A fitter looks through a 9 mm hole in a robot's elbow cover to check a motor pulley. Between checks the hole must be shut against dust and splashes.

- The cover is flat steel sheet, 3 mm thick, with two M3 threads 28 mm apart, one on each side of the hole
- A rubber gasket lies directly behind the cover; no screw may reach it
- Room on the cover: 50 mm along the line of the threads; across it 15 mm below the hole's centre, but only 8.6 mm above, where a round flange stands in front of the cover
- IP54, weld smoke and occasional spatter; no load
- Removed a few times a year with a hand tool
- 600 a year

This needs nothing more than a flat plate, so it is laser-cut from DC01 sheet, tumbled to take off the sharp edges, and powder-coated. Steel stands the odd bit of spatter better than a plastic cap.

The thickness follows from the screws. A standard M3 × 6 passes 3 mm of lid and fills the cover's 3 mm of thread, so it ends flush and leaves the gasket alone.

At 40 × 16 mm, with 3 mm corners, the lid overlaps the 9 mm hole by 3.5 mm above and below and by much more toward the screws. That is enough for a thin bed of sealant. The lid can't be taller at the top: its upper edge, 8 mm above the hole's centre, clears the flange by at least 0.6 mm. Two 3.4 mm holes, 28 mm apart, complete it.

CAD program (FreeCAD, mm):

```python
"""Shaft port lid."""

import FreeCAD as App
import Part
from FreeCAD import Vector

CLEAR = {3: 3.4, 4: 4.5, 5: 5.5, 6: 6.6, 8: 9, 10: 11}

THICK = 3
SIZE = (40, 16)
RADIUS = 3
PORT_LID_HOLES = [(-14, 0), (14, 0)]

length, width = SIZE
lid = Part.makeBox(length, width, THICK, Vector(-length / 2, -width / 2, 0))
upright = [e for e in lid.Edges if e.BoundBox.ZLength > THICK / 2]
lid = lid.makeFillet(RADIUS, upright)

holes = [Part.makeCylinder(CLEAR[3] / 2, THICK + 2, Vector(x, y, -1)) for x, y in PORT_LID_HOLES]
result = lid.cut(holes)
Part.show(result)
```
